- Job: the clear lower cover of a hung greenhouse light. It spreads the light of two tubes and seals against a hose.
- Datum: centre of the upper body's rim underside, Z up, Y along, in mm.
- Rim above: 1,266 x 132, ends R195, corners R17. Its groove has its roof at Z 11.7, where it lies 1.9 to 7.5 inside that outline; each wall opens downward at 1°. It is filled with soft foam down to Z 5.7.
- The cover must be able to rise 0.5 before it meets the rim.
- Ten hooks, 30 wide, at Y 0, ±270, ±540 on both sides. Their holding faces begin at X 64.2, Z -2.8 and fall outward at 7°. Ribs on them reach in to X 55.8 at Z -7. A fingertip must get behind each.
- Each hook lifts with up to 40 N; the shells bow by about 0.9 mm between hooks and 1.4 mm at the ends.
- Tubes: 26 across, at X ±24, Z -18; their holders reach Z -32 and Y ±610.3.
- Lowest point allowed: Z -50.
- 50,000 a year; sun, damp, 0 to 40 °C.

It has to be clear, tough and stable in sun, so it is UV-stabilised polycarbonate, injection moulded with a 1.6 mm wall. The bowl is 40 mm deep, which clears the holders.

The flange stands 0.5 mm under the rim. From it a tongue rises into the groove and tapers to a rounded edge 0.7 to 0.9 mm wide, because a narrow edge sinks into foam with little force. At the hooks it reaches 2.4 mm into the 6 mm of foam. Between them it is 0.9 mm higher and at the ends 1.4 mm, to make up for the bow. Two thin ribs at each hook centre the tongue with 0.3 mm of play a side.

Under the flange, a bead 34 mm long at each hook has a 7° undercut to match it and a 0.7 mm round that the hook rides over. Behind it a pocket 36 mm long takes the hook's ribs and a fingertip.

Twenty-three ridges, 0.6 mm high at 4 mm pitch, spread the light from the inside, where hosing and dirt don't reach.

The part in CadQuery (millimetres):

```python
"""Diffuser."""

import math
import cadquery as cq

DRAFT = 1
LENGTH, WIDTH = 1266, 132
CORNER, BOW = 17, 195  # corner radius; radius of the bowed ends
RIM_H = 13.5
GROOVE_OUT = 1.9
GROOVE_IN = 7.5
WALL = 1.8
CLIP_COUNT = 5
CLIP_PITCH = 270
BOWL_WALL, FLANGE_T, BOWL_INSET, TONGUE_INSET = 1.6, 1.8, 3.9, 3.7
RIM_GAP = 0.5  # the diffuser can rise so far into the foam as a hook passes over centre; then its flange stops on the rim
FLANGE_Z = -RIM_GAP - FLANGE_T
BOWL = [(FLANGE_Z, WIDTH / 2 - BOWL_INSET, LENGTH / 2 - BOWL_INSET, CORNER - BOWL_INSET), (-14, 58, 626.5, 15), (-26, 48, 623, 16), (-35, 32, 617.5, 14), (-39, 17, 610.5, 9), (-40, 6, 602, 4)]
PRISM_COUNT, PRISM_PITCH, PRISM_H, PRISM_L = 23, 4, 0.6, 1170
POCKET_X, POCKET_L, POCKET_R, POCKET_H = 55.3, 36, 1.5, 22  # room behind each clip for its ramps and a fingertip
CATCH_H, CATCH_ANGLE, CATCH_R, CATCH_L = 0.7, 7, 0.7, 34  # an undercut bead under the flange at each clip
PILOT_PLAY, PILOT_Z, PILOT_T, PILOT_PITCH = 0.3, 3.5, 1, 24  # two ribs at each clip centre the tongue in its groove
BLADE_Z, BLADE_T, BLADE_R = 4, 0.7, 0.3  # the tongue tapers to a narrow round edge, which sinks in with little force
GASKET_H, GASKET_SQUEEZE = 6, 2.4  # how far the tongue reaches in at a clip before anything gives
CROWN, END_CROWN = 0.9, 1.4  # the tongue is higher between the clips and at the ends, by what bowl and housing bow there
GROOVE_Z = RIM_H - WALL
TONGUE_Z = GROOVE_Z - GASKET_H + GASKET_SQUEEZE
BLADE_OUT, BLADE_IN = TONGUE_INSET + 0.1, BOWL_INSET + BOWL_WALL - 0.1  # insets where the taper begins
CLIP_Y = [(i - (CLIP_COUNT - 1) / 2) * CLIP_PITCH for i in range(CLIP_COUNT)]
SIDES = (0, 180)


def tan(degrees):
    return math.tan(math.radians(degrees))


def plan(z, half_w, half_l, corner, bow=BOW):
    """An outline with straight sides and bowed ends, at height z."""
    side = half_l - bow + math.sqrt(bow**2 - half_w**2)
    outline = (
        cq.Workplane("XY", origin=(0, 0, z))
        .moveTo(half_w, -side)
        .lineTo(half_w, side)
        .threePointArc((0, half_l), (-half_w, side))
        .lineTo(-half_w, -side)
        .threePointArc((0, -half_l), (half_w, -side))
        .close()
        .val()
    )
    return outline.fillet2D(corner, outline.Vertices())


def rim(z, inset):
    """The rim's outline, set in by the same amount all round."""
    return plan(z, WIDTH / 2 - inset, LENGTH / 2 - inset, CORNER - inset, BOW - inset)


def loft(sections, ruled=False):
    """A solid through the outlines."""
    return cq.Workplane(obj=cq.Solid.makeLoft(sections, ruled))


def band(z0, inset, z1, lean):
    """The rim's outline from z0 to z1; it leans inward on the way by lean degrees."""
    return loft([rim(z0, inset), rim(z1, inset + abs(z1 - z0) * tan(lean))], ruled=True)


def inside(rows, wall):
    """The rows of the room one wall inside a shell; the first keeps its height and the last is the flat crown."""
    way = math.copysign(1, rows[-1][0] - rows[0][0])
    leans = [[math.atan2(a[i] - b[i], abs(b[0] - a[0])) for a, b in zip(rows, rows[1:])] for i in (1, 2)]
    room = [(rows[0][0], *(size - wall for size in rows[0][1:]))]
    for k, (z, half_w, half_l, corner) in enumerate(rows[1:-1]):
        side, end = ((lean[k] + lean[k + 1]) / 2 for lean in leans)
        rise, inset = wall * math.sin(side), wall * math.cos(side)
        room.append((z - way * rise, half_w - inset, half_l - (wall - rise * math.sin(end)) / math.cos(end), corner - inset))
    return [*room, (rows[-1][0] - way * wall, *rows[-1][1:])]


def at_clips(part):
    """A feature at each clip, and its twin on the other side."""
    places = [
        part.rotate((0, 0, 0), (0, 0, 1), angle).translate((0, y, 0)).val()
        for y in CLIP_Y
        for angle in SIDES
    ]
    return cq.Workplane(obj=cq.Compound.makeCompound(places))


def prisms(room):
    """The ribs along the inside of the bowl that spread the light."""

    def floor(x):
        line = cq.Edge.makeLine(cq.Vector(x, 0, -50), cq.Vector(x, 0, 0))
        return min(vertex.Z for vertex in line.intersect(room.val()).Vertices())

    half = 0.4 * PRISM_PITCH
    ribs = cq.Workplane("XZ", origin=(0, PRISM_L / 2, 0))
    for i in range(PRISM_COUNT):
        x = (i - (PRISM_COUNT - 1) / 2) * PRISM_PITCH
        ribs = ribs.polyline([(x - half, floor(x - half) - 0.3), (x + half, floor(x + half) - 0.3), (x, floor(x) + PRISM_H)]).close()
    return ribs.extrude(PRISM_L)


def clip_pocket(grow):
    """The pocket in the bowl behind a clip, or with grow, the wall behind it."""
    top = -RIM_GAP if grow else FLANGE_Z
    sections = []
    for depth in (0, POCKET_H):
        size = grow + depth * tan(DRAFT)
        section = cq.Sketch().rect(20 + 2 * size, POCKET_L + 2 * size).vertices().fillet(POCKET_R + size).reset()
        sections.append(section.moved(cq.Location((POCKET_X + 10, 0, top - depth))))
    return cq.Workplane("XY").placeSketch(*sections).loft(ruled=True)


def catch_z(x):
    """The height of the face in which catch and hook meet; it rises toward the bowl."""
    return FLANGE_Z - CATCH_H + (WIDTH / 2 - x) * tan(CATCH_ANGLE)


def catch():
    """The bead that a hook holds by; its round edge runs on the clip's ramps."""
    edge, root, top = WIDTH / 2 - FLANGE_T * tan(2 * DRAFT) - 0.05, POCKET_X + 4, -RIM_GAP - 0.5
    return (
        cq.Workplane("XZ", origin=(0, CATCH_L / 2, 0))
        .polyline([(root, catch_z(root)), (edge, catch_z(edge)), (edge + 0.03, top), (root, top)])
        .close()
        .extrude(CATCH_L)
        .edges("|Y")
        .edges("<Z")
        .fillet(CATCH_R)
    )


def pilots():
    """Two ribs across the tongue that slide between the groove's walls, and end under the foam in a lead-in."""
    outer = WIDTH / 2 - GROOVE_OUT + GROOVE_Z * tan(DRAFT) - PILOT_PLAY
    inner = WIDTH / 2 - GROOVE_IN - GROOVE_Z * tan(DRAFT) + PILOT_PLAY
    top = GROOVE_Z - GASKET_H - RIM_GAP
    return (
        cq.Workplane("XY", origin=(0, 0, -RIM_GAP))
        .pushPoints([((outer + inner) / 2, s * PILOT_PITCH / 2) for s in (1, -1)])
        .rect(outer - inner, PILOT_T)
        .extrude(top + RIM_GAP, taper=DRAFT)
        .edges(">Z")
        .edges("|Y")
        .chamfer(top - PILOT_Z)
    )


def blade():
    """The sealing edge of the tongue: lowest at the clips and crowned between them, so that it presses the foam evenly once the shells have bowed."""
    middle, top, rise = (GROOVE_OUT + GROOVE_IN) / 2, TONGUE_Z + END_CROWN + 0.1, 2 * END_CROWN / (LENGTH / 2 - CLIP_Y[-1])
    crest = sorted([*[(y, TONGUE_Z) for y in CLIP_Y], *[(y + CLIP_PITCH / 2, TONGUE_Z + CROWN) for y in CLIP_Y[:-1]], *[(s * LENGTH / 2, TONGUE_Z + END_CROWN) for s in (1, -1)]])
    above = (
        cq.Workplane("YZ")
        .spline(crest, tangents=[(1, -rise), *[(1, 0)] * (len(crest) - 2), (1, rise)])
        .lineTo(LENGTH / 2, top + 1)
        .lineTo(-LENGTH / 2, top + 1)
        .close()
        .extrude(WIDTH, both=True)
    )
    return (
        loft([rim(BLADE_Z, BLADE_OUT), rim(top, middle - BLADE_T / 2)], ruled=True)
        .cut(loft([rim(BLADE_Z, BLADE_IN), rim(top, middle + BLADE_T / 2)], ruled=True))
        .cut(above)
        .faces(">Z")
        .edges()
        .fillet(BLADE_R)
    )


rows = inside(BOWL, BOWL_WALL)
room = (
    loft([plan(*row) for row in rows])
    .union(loft([plan(*rows[0]), rim(BLADE_Z, BLADE_IN)], ruled=True))
    .cut(at_clips(clip_pocket(BOWL_WALL)))
)
diffuser = (
    loft([plan(*row) for row in BOWL])
    .cut(at_clips(clip_pocket(0)))
    .union(band(-RIM_GAP, 0, FLANGE_Z, 2 * DRAFT))
    .union(loft([rim(-RIM_GAP, TONGUE_INSET), rim(BLADE_Z, BLADE_OUT)], ruled=True))
    .cut(room)
    .union(blade())
    .union(prisms(room))
    .union(at_clips(catch()))
    .union(at_clips(pilots()))
)

result = diffuser
```
